This part holds one rotor blade and lets it fold. Measure from the fold axis, x outward along the blade.

The rotor's fork is 14 mm wide inside, with a 4 mm hinge screw across it. The grip turns on two bought lined bushes, 4 x 5.5 x 3. Between them sits a spring coil, 6.6 mm across and 7.6 mm wide; its 0.8 mm end enters the grip 3.4 mm off centre and 2.8 mm above the axis.

Open, the blade must stop 7° above level, against two upright lands 4.1 mm inward of the axis, each from 4.1 to 7 mm off centre. Folded, it hangs beside a body face 5.5 mm inward of the axis.

The blade root is flat, 3 mm thick and 13.5 wide. It has an M3 bolt at x = 12.5 and ends 7 mm behind it, where a moulding mark may stand 0.5 mm proud.

Loads are 680 N of pull, and 200 N on the lands at opening. It gets wet. 400 a year.

With 680 N on a piece this small I choose 7075, milled and anodised all over. It is 13.8 mm wide, which leaves 0.1 mm at each cheek, and 8 mm thick.

Two 3 mm ears take the bushes. Round each bore 1.2 mm of wall remains, so the eyes see 340 / (2 · 1.2 · 3) = 47 MPa. The bushes are bonded in 5.55 mm bores, since a press fit would keep the 7075 in tension and could crack it in the wet. Each ear has a flat heel, cut at 7°, that lies square on its land.

The blade slot is 3.1 mm high. A hollow 0.6 mm deep in its floor clears the moulding mark, and the floor stays flat at both sides. Bolt head and nut are sunk by 1 mm. On the surface, a 1.65 mm head would stand 5.65 mm inward and strike the body at 5.5. The nut's pocket also keeps it from turning.

The model, in OpenSCAD:

```openscad
// Blade grip.

$fn = 96;
eps = 0.01;

ARM_T = 8;
CONING = 7;
HEEL_PLAY = 0.1;  // the grip's heel stands so far out of its eye, and lies flat on its stop
GRIP_W = 13.8;
GRIP_GAP = 7.8;
GRIP_WEB = 3.8;
BOLT_X = 12.5;
BOLT_D = 3;
// the head is sunk, so that a folded grip clears the body; the nut, so that it can't turn
BOLT_SINK = 1;
BOLT_SEAT_D = 6;
NUT_POCKET = [5.6, 7.4];
NUT_POCKET_R = 2.1;
ROOT_T = 3;
ROOT_BACK = 7;
ROOT_PLAY = 0.1;
// a hollow in the floor of the grip's slot clears the gate's vestige on the root's end
GATE_RELIEF = 0.6;
GATE_RELIEF_R = 20;
FOLD_BUSH_D = 5.5;
EYE_BOND = 0.05;  // play of the steel that is bonded in a 7075 eye: a press fit would keep the eye in tension, and crack it in the wet
COIL_GAP = 0.05;  // between a spring's turns
SPRING_PLAY = 0.2;  // of a spring's legs in their holes
BLADE_SPRING_WIRE = 0.8;
BLADE_SPRING_RADIUS = 2.9;
BLADE_SPRING_TURNS = 8;
BLADE_SPRING_HOLE = 3.4;

coil_width = BLADE_SPRING_TURNS * (BLADE_SPRING_WIRE + COIL_GAP);
spring_bore = BLADE_SPRING_WIRE + SPRING_PLAY;

ROOT_FLOOR = BOLT_X - ROOT_BACK - ROOT_PLAY;
ROOT_SLOT = ROOT_T + ROOT_PLAY;

r = ARM_T / 2;

function polar(r, turn) = [r * cos(turn), r * sin(turn)];

// Side view of a hinge's eye with its arm along +x; the heel's face looks along 180 + heel degrees, and stops it.
module knuckle(radius, heel, length) {
    foot = polar(radius + HEEL_PLAY, 180 + heel);
    rise = polar(1, 90 + heel);
    tangent = 180 + heel + acos(radius / (radius + HEEL_PLAY));
    tip = [foot.x + rise.x * (radius - foot.y) / rise.y, radius];
    steps = 32;
    polygon([
        for (i = [0 : steps]) polar(radius, tangent + (270 - tangent) * i / steps),
        [length, -radius],
        [length, radius],
        tip,
        foot
    ]);
}

// Top view of the grip, with its ears and the bolt's hole.
module plan() {
    difference() {
        union() {
            translate([BOLT_X, 0]) circle(GRIP_W / 2);
            translate([-BOLT_X, -GRIP_W / 2]) square([2 * BOLT_X, GRIP_W]);
        }
        translate([BOLT_X, 0]) circle(BOLT_D / 2 + 0.05);
        // the spring lies between the ears
        translate([GRIP_WEB - BOLT_X, -GRIP_GAP / 2]) square([BOLT_X, GRIP_GAP]);
    }
}

difference() {
    intersection() {
        rotate([90, 0, 0])
            linear_extrude(GRIP_W + 2 * eps, center = true)
                knuckle(r, -CONING, BOLT_X + GRIP_W / 2 + eps);
        linear_extrude(2 * r + 2 * eps, center = true) plan();
    }

    // the root's slot, and the hollow in its floor
    linear_extrude(ROOT_SLOT, center = true) {
        translate([ROOT_FLOOR, -GRIP_W / 2 - eps]) square([2 * BOLT_X, GRIP_W + 2 * eps]);
        translate([ROOT_FLOOR - GATE_RELIEF + GATE_RELIEF_R, 0]) circle(GATE_RELIEF_R, $fn = 360);
    }

    // seats of the bolt's head and nut
    translate([BOLT_X, 0, -r - eps]) cylinder(d = BOLT_SEAT_D, h = BOLT_SINK + eps);
    translate([BOLT_X, 0, r - BOLT_SINK])
        linear_extrude(BOLT_SINK + eps)
            offset(r = NUT_POCKET_R) offset(delta = -NUT_POCKET_R)
                square(NUT_POCKET, center = true);

    // the eye
    rotate([90, 0, 0]) cylinder(d = FOLD_BUSH_D + EYE_BOND, h = GRIP_W + 2, center = true);

    // the spring's leg bears in this hole; a flat, not a corner, lies along the ear
    translate([GRIP_WEB - eps, coil_width / 2, BLADE_SPRING_RADIUS - SPRING_PLAY / 2])
        rotate([0, 90, 0])
            cylinder(d = spring_bore, h = BLADE_SPRING_HOLE + eps, $fn = 90);
}
```
